Cams and levers on an upright back plate move LEDs from a nest to a tape, at 100 cycles a minute beside the operator. A hood keeps hands out. Design its main shell: face, top and front. Take the cam axis, at the plate's inner face, as datum.

- **Back plate:** reaches 152 mm to the front, 123 mm to the rear, 91 mm up and 122 mm down. The shell follows this outline.
- **Corner piece:** made separately, it fills the top front corner, 22 x 22 mm and 55 mm deep, and is rounded to 22 mm outside. The shell must run smoothly into it.
- **Rear wall and floor:** also separate; they fit inside the shell's open edges.
- **Two fixing lugs:** inside the front, 54 mm above and below the axis, for screws 145 mm forward.
- **Mechanism:** springs reach 51 mm from the plate. A lifting bar reaches 42 mm from it and rises to 82.5 mm.
- **Service:** one person takes the complete hood off each month for greasing.
- **Quantity:** 40 a year.

Three sides of a shallow box with large round edges can come from one sheet. The blank is laser-cut from 1.9 mm aluminium 5052, then top and front are rolled over to 22 mm outside radius. This alloy bends cold and welds well. The shell weighs about 78,000 mm² x 1.9 mm x 2.7 g/cm³ = 0.4 kg; in steel it would weigh 1.2 kg, on a hood that is lifted off every month.

Two rolled edges cannot meet in a corner unless the metal is stretched into a ball, and 40 a year do not repay a drawing die. I cut the corner out, 22 x 22 mm, and leave it to the separate piece. Once all the pieces are welded in, the seams are dressed and the hood is powder coated.

The shell is 55 mm deep outside and 53.1 mm inside, which clears the springs by 2.1 mm. The tightest place for the lifting bar is the bend at the top, where its corner passes 3.9 mm from the sheet.

CAD program (build123d, mm):

```python
"""Placer hood. Face, top and front are one sheet; corner, rear wall and floor are welded in, and the seams dressed."""

from build123d import *

LEFT = (-1, 0, 0)
ORIGIN = [Location()]


def pm(size, middle=0):
    return (middle - size, middle + size)


def facing(way, x=0, y=0, z=0):
    """Places whose z axis points that way, on a grid: each coordinate is one value or several."""
    xs, ys, zs = (v if isinstance(v, (tuple, list)) else (v,) for v in (x, y, z))
    across = (0, 1, 0) if way[0] else (1, 0, 0)
    return [Plane((a, b, c), across, way).location for a in xs for b in ys for c in zs]


def spot(way, x=0, y=0, z=0):
    return facing(way, x, y, z)[0]


def on(frames, places):
    """The places, repeated in one frame or in several."""
    return [frame * place for frame in (frames if isinstance(frames, list) else [frames]) for place in places]


THICK_SHEET = 1.9
HOOD_Y, HOOD_Z, HOOD_DEPTH, HOOD_R, HOOD_WALL = (-152, 123), (-122, 91), 55, 22, THICK_SHEET
HOOD_CORNER = spot(LEFT, 0, HOOD_Y[0] + HOOD_R, HOOD_Z[1] - HOOD_R) * Rot(0, 0, 180)


def block(x, y, z, places=ORIGIN, mode=Mode.ADD):
    """A box at each place; each size is a width about the middle, or (from, to)."""
    spans = [sorted(s) if isinstance(s, tuple) else pm(s / 2) for s in (x, y, z)]
    with Locations(*on(places, [Pos(*(lo for lo, _ in spans))])):
        Box(*(hi - lo for lo, hi in spans), align=Align.MIN, mode=mode)


def notch(x, y, z, places=ORIGIN):
    block(x, y, z, places, Mode.SUBTRACT)


def hood_body(wall):
    with BuildPart() as body:
        block((wall - HOOD_DEPTH, 0), (HOOD_Y[0] + wall, HOOD_Y[1]), (HOOD_Z[0], HOOD_Z[1] - wall))
        corner = Vector(wall - HOOD_DEPTH, HOOD_Y[0] + wall, HOOD_Z[1] - wall)
        fillet(body.edges().sort_by_distance(corner)[:3], HOOD_R - wall)
    return body.part


with BuildPart() as hood:
    add(hood_body(0))
    add(hood_body(HOOD_WALL), mode=Mode.SUBTRACT)
    notch((0, HOOD_R), (0, HOOD_R), (0, HOOD_DEPTH), [HOOD_CORNER])

result = hood.part
```
